A thumb button in the neck of a pet hair roller holds its sprung lid shut and frees it when pressed.

Datum: the drum's axis; distances rearward and up, away from the cloth.
- Pivot: 35.3 rearward, 17.6 up, in open saddles of 3.5 mm bore, 1.4 wide, 7 mm either side of centre. A cover closes them.
- Lid ledge: upper face 28.5 up, rear edge 35.5 rearward, 6.4 wide. It pulls upward.
- Slot in the neck: 11.8 mm wide. Its rear end, 52 rearward, is hollowed to a 26.6 mm radius about the pivot.
- Spring: vertical, 48 rearward, 4.5 mm bore, 14 mm long between the button and a seat 16 up. It pushes 4.4 N, rising to 5.9 N.
- A fixed post ends 21.5 up, inside the spring, as the pressed stop.
- A rib 60.5 rearward, its tip 33 up, stops the button at rest.
- Thumb force: 12 N at most, anywhere on the face.
- The lid must latch when pushed shut. 300,000 a year.

The lid pulls straight up, so the surest latch hooks over the ledge almost directly above its own pivot: the pull then has hardly any lever to turn it. That makes the button a rocker. Its nose overlaps the ledge by 1.4 mm, 11 mm above the pivot; an 11 degree swing draws it back 2.1 mm and frees the lid.

Acetal suits the sliding nose and the 3.2 mm stubs. The part is hollow with 1.6 mm walls, 2 mm under the thumb, and parts through the stubs without slides.

The thumb face slopes at 30 degrees. Pressed square at its middle it has a 15.8 mm lever, against 12.7 for the spring: 5.9 × 12.7 / 15.8 = 4.7 N. At the front edge the lever is 8.6 mm and the force 8.7 N, still under 12.

A post inside centres the spring, and its end is cut at 11 degrees to land flat on the fixed post. A heel at the rear rests on the rib.

The part in OpenSCAD (millimetres):

```openscad
/*
Button. A rocker: pressed, it draws its nose off the lid's ledge.

The origin is on the drum's axis: x along the drum, -y rearward, -z up.
*/

$fn = 96;

RIB = 1.4;
RIB_DRAFT = 0.5;
// beyond the part
HIGH = 20;
DEEP = -45;
FAR = 150;
REAR_Y = -31;
BUTTON_HALF = 5.7;
BUTTON_WALL = 1.6;
BUTTON_R = 26;
BUTTON_SWING = 11;
THUMB_Z = -32.4;
THUMB_SLOPE = 30;
ROCKER_Y = -35.3;
ROCKER_Z = -17.6;
ROCKER_R = 1.6;
SADDLE_X = 7;
LEDGE_Y = -35.5;
NOSE_Z = -28.7;
LATCH = 1.4;
SLOT_END = -52;
HEEL_Y = -61.5;
HEEL_Z = -33;
POST_Y = -48;
POST_R = 1.6;
POST_Z = -23;
STOP_Z = -21.5;
SEAT_Z = -30;

tip = LEDGE_Y + LATCH;
hub = ROCKER_R + 0.5;
under = HEEL_Z + BUTTON_WALL;
width = BUTTON_HALF + 1;

function lean(height, angle) = height * tan(angle);

// Extrudes a side view, drawn in y and z, to half on each side of x = 0.
module side_view(half) {
    rotate([90, 0, 90])
        linear_extrude(height = 2 * half, center = true)
            children();
}

// A rectangle in the side view; with draft it narrows toward z1.
module band(y0, y1, z0 = DEEP, z1 = HIGH, draft = 0) {
    step = lean(abs(z1 - z0), draft);
    polygon([[y0, z0], [y1, z0], [y1 - step, z1], [y0 + step, z1]]);
}

// A circle about the rocker's axis in the side view.
module disc(radius) {
    translate([ROCKER_Y, ROCKER_Z])
        circle(r = radius);
}

// The solid with drafted sides: half holds at that level, and grows toward +z (1) or -z (-1), or is widest there (0).
module plate(half, level, grows = 0) {
    levels = grows != 0 ? [DEEP - 1, HIGH + 1] : [DEEP - 1, level, HIGH + 1];
    edge = [
        for (z = levels)
            [half + lean(grows != 0 ? grows * (z - level) : -abs(z - level), RIB_DRAFT), z]
    ];
    other_edge = [for (i = [len(edge) - 1 : -1 : 0]) [-edge[i][0], edge[i][1]]];
    intersection() {
        children();
        rotate([90, 0, 0])
            linear_extrude(height = 2 * FAR, center = true)
                polygon(concat(edge, other_edge));
    }
}

// A round post with draft, of that radius at its tip.
module post(y, tip, root, radius) {
    height = tip - root;
    translate([0, y, root])
        cylinder(h = height, r1 = radius + lean(height, RIB_DRAFT), r2 = radius);
}

module cross_rib(y, tip, root) {
    half = RIB / 2;
    band(y - half, y + half, tip, root, -RIB_DRAFT);
}

module button_pocket() {
    crown = THUMB_Z + BUTTON_WALL;
    plate(BUTTON_HALF - BUTTON_WALL, ROCKER_Z, 1)
        side_view(width)
            difference() {
                intersection() {
                    polygon([
                        [REAR_Y, NOSE_Z],
                        [LEDGE_Y - 1, NOSE_Z],
                        [LEDGE_Y - 2.5, crown],
                        [HEEL_Y, crown - lean(LEDGE_Y - 2.5 - HEEL_Y, THUMB_SLOPE)],
                        [HEEL_Y, 0],
                        [REAR_Y, 0]
                    ]);
                    disc(BUTTON_R - BUTTON_WALL, $fn = 360);
                }
                cross_rib(POST_Y, SEAT_Z, DEEP);
            }
}

module body() {
    side_view(width) {
        intersection() {
            polygon([
                [ROCKER_Y + hub, ROCKER_Z],
                [tip, NOSE_Z],
                [tip - 0.1, NOSE_Z - 0.8],
                [tip - 2.6, THUMB_Z],
                [HEEL_Y, THUMB_Z - lean(tip - 2.6 - HEEL_Y, THUMB_SLOPE)],
                [HEEL_Y, under],
                [SLOT_END - 2, under],
                [ROCKER_Y - 5, ROCKER_Z]
            ]);
            disc(BUTTON_R, $fn = 360);
        }
        band(HEEL_Y, SLOT_END - 2, HEEL_Z, under);
        disc(hub);
    }
}

module stop() {
    translate([0, ROCKER_Y, ROCKER_Z])
        rotate([BUTTON_SWING, 0, 0])
            translate([0, -ROCKER_Y, -ROCKER_Z])
                side_view(POST_R + 1)
                    band(POST_Y - 3, POST_Y + 3, STOP_Z);
}

module button() {
    difference() {
        union() {
            plate(BUTTON_HALF, ROCKER_Z)
                body();
            side_view(SADDLE_X + 1)
                disc(ROCKER_R);
            // stock for the post, which the pocket trims to shape
            translate([0, POST_Y, SEAT_Z])
                cylinder(h = POST_Z - SEAT_Z + 1, r = POST_R + 1);
        }
        difference() {
            button_pocket();
            post(POST_Y, POST_Z, DEEP, POST_R);
        }
        stop();  // lands flat on the cover's post
    }
}

button();
```
